An electronics box on a robot has to stay shut to dust and water jets (IP65), also after its lid has been opened for service. Its milled rim is 158 x 138 mm outside with 10 mm corner radii, round an opening of 146 x 126 mm whose corners are filled in by 11 mm squares. Four M4 screws stand 140 x 120 mm apart, centred on the rim, and pull down a flat 3 mm aluminium lid. Design what seals the joint; the screws allow up to 3 mm between rim and lid once tightened. One goes into each robot, 1,500 a year.

Only four screws press a thin lid, up to 140 mm apart, so the seal must close under little force. Soft closed-cell foam does that, where solid rubber would bow the lid between the screws. Closed cells also keep water from soaking through.

The foam is 3 mm thick and is to be squeezed to 2.1 mm, 30 %, which takes up unevenness of lid and rim.

The foam alone can't stop the lid at 2.1 mm. A tightened M4 screw pulls with over 1,000 N, where the soft foam at each corner bears less than 100 N, so the corners would be crushed and the lid would bow up between them. The gasket's four holes are therefore 7 mm wide, and each takes a steel sleeve round its screw, 7 mm outside, 4.3 mm inside and 2.1 mm long. The screws tighten against the sleeves, also after service, and at least 4.5 mm of foam is left round each hole. The sleeves are pieces of their own, to be ordered with the gasket: four for each robot, 6,000 a year.

The ring follows the rim: 6 mm wide along the sides and broader at the corners. The screw holes lie in these corners. They leave 4.5 mm of foam toward the opening and about 5 mm toward the outside, where 4.5 mm holes for the bare screws would leave about 6 mm. The seal is narrower there than along the sides, but beside the screws the lid holds it squeezed most surely.

Outline, opening and holes are cut in one stroke on a steel-rule die. A one-piece ring has no joint to leak.

CAD program (build123d, mm):

```python
"""Lid gasket."""

from build123d import *

SLEEVE = (7, 4.3, 2.1)  # outside, inside and length of the steel sleeve round each screw, which stops the lid


def outline(corners):
    """A sketch through corners (x, y) or (x, y, radius)."""
    with BuildSketch() as sketch:
        with BuildLine():
            Polyline(*dict.fromkeys(tuple(c[:2]) for c in corners), close=True)
        make_face()
        for x, y, radius in (c for c in corners if len(c) > 2):
            fillet(sketch.vertices().sort_by_distance((x, y, 0))[0], radius)
    face = sketch.face()
    return face if face.normal_at().Z > 0 else -face


QUARTERS = [(1, 1), (-1, -1), (1, -1), (-1, 1)]
RDC = (158, 138, 82)
RDC_WALL = 5
FOAM_T = 3
RDC_LID_SCREWS = [(i * 70, j * 60) for i, j in QUARTERS]


def rdc_mouth():
    w, h = RDC[0] / 2 - RDC_WALL - 1, RDC[1] / 2 - RDC_WALL - 1
    quarter = [(w, h - 11, 3), (w - 11, h - 11, 7), (w - 11, h, 3)]
    return [(i * x, j * y, r) for i, j in ((1, 1), (-1, 1), (-1, -1), (1, -1)) for x, y, r in quarter[::i * j]]


with BuildPart() as gasket:
    with BuildSketch():
        RectangleRounded(*RDC[:2], 10)
        add(outline(rdc_mouth()), mode=Mode.SUBTRACT)
        with Locations(RDC_LID_SCREWS):
            Circle(SLEEVE[0] / 2, mode=Mode.SUBTRACT)
    extrude(amount=FOAM_T)

result = gasket.part
```
